200 hydraulic pumps a year are each driven by one belt from a diesel engine. This is the pulley on the pump.

Datum: the pump shaft's shoulder; outward is positive, in mm.

- Shaft: 18 diameter from 0 to 34, then an M12 thread with a nut. Key 6 wide, from 3 to 31.
- Belt: XPB wedge belt in an ISO 4183 SPB groove, centred at 25. The belt needs at least 112 datum diameter.
- Speed: the same as the engine, whose pulley has a 115 datum diameter and turns at 2,200 rpm.
- Torque: 6 Nm.
- Room: other belts pass 73 from the axis, beyond 35. Behind the shoulder, screw heads of the pump's mounting reach to -6.7.
- Open to dust and splashes.

Equal speed means the same 115 mm datum diameter as on the engine. That is 122 mm outside, so it stays 12 mm inside the passing belts. The belt's own 112 mm minimum leaves no reason to go smaller.

It is turned from cast-iron bar. The piece is a small solid disc, so a casting pattern would save little metal at 200 a year. The keyway is broached.

The groove lies 25 mm out from the shoulder, so the rim need not reach back to it. The rim is 24 mm wide, with about 4 mm of land on each side of the groove. A 44 mm boss fills the 13 mm behind it and keeps the rim away from the mounting screws. The bore is 37 mm long, 3 mm more than the shaft's seat, so that the nut can clamp the pulley and not the end of the seat. A plain M12 nut fails to do so: it is 18 mm across flats and the bore's chamfered mouth is 19.2 mm wide, so only its corners touch. The pulley is therefore held by a locking flange nut M12 with a 26 mm flange, which reaches 3.4 mm past the mouth all round. It is about 16 mm high, and the thread runs on to 54 mm from the shoulder, 17 mm beyond the pulley. The model below has only the pulley.

The part in FreeCAD (millimetres):

```python
"""Pump pulley. The shaft's shoulder is at z = 150, and +z points outward."""

from math import radians, tan
import FreeCAD as App
import Part
from FreeCAD import Vector

KEY = {6: (6, 3.5, 2.8), 8: (7, 4, 3.3), 10: (8, 5, 3.3), 12: (8, 5, 3.3), 14: (9, 5.5, 3.8)}  # DIN 6885: height, depth in shaft, depth in hub


def turned(profile):
    """Revolves a profile of (diameter, z); a third number chamfers that corner."""
    flat, points = [Vector(p[0] / 2, 0, p[1]) for p in profile], []
    for k, p in enumerate(profile):
        if len(p) > 2:
            for n in (k - 1, (k + 1) % len(flat)):
                points.append(flat[k] + (flat[n] - flat[k]).normalize() * p[2])
        else:
            points.append(flat[k])
    face = Part.Face(Part.makePolygon(points + points[:1]))
    return face.revolve(Vector(0, 0, 0), Vector(0, 0, 1), 360)


def keyed_bore(d, width, z0, z1):
    """A chamfered bore with its keyway toward +x."""
    bore = turned([(0, z0), (d + 1.2, z0), (d, z0 + 0.6), (d, z1 - 0.6), (d + 1.2, z1), (0, z1)])
    keyway = Part.makeBox(d / 2 + KEY[width][2], width + 0.1, z1 - z0, Vector(0, -width / 2 - 0.05, z0))
    return bore.fuse(keyway)


PUMP_GROOVE = 175
GROOVE_HALF = 8.1
GROOVE_DEPTH = 17.5
FLANK = tan(radians(17))
ENGINE_PULLEY_D = 122


def vee_grooves(d, places):
    foot = GROOVE_HALF - GROOVE_DEPTH * FLANK
    return [p for z in sorted(places) for p in ((d, z - GROOVE_HALF), (d - 2 * GROOVE_DEPTH, z - foot), (d - 2 * GROOVE_DEPTH, z + foot), (d, z + GROOVE_HALF))]


d = ENGINE_PULLEY_D
pulley = turned([(0, 150), (44, 150, 1), (44, 163), (d, 163, 1), *vee_grooves(d, [PUMP_GROOVE]), (d, 187, 1), (0, 187)])
pulley = pulley.cut(keyed_bore(18, 6, 150, 187))  # its mouth is too wide for a plain M12 nut: fit a flange nut

result = pulley.removeSplitter()
Part.show(result)
```
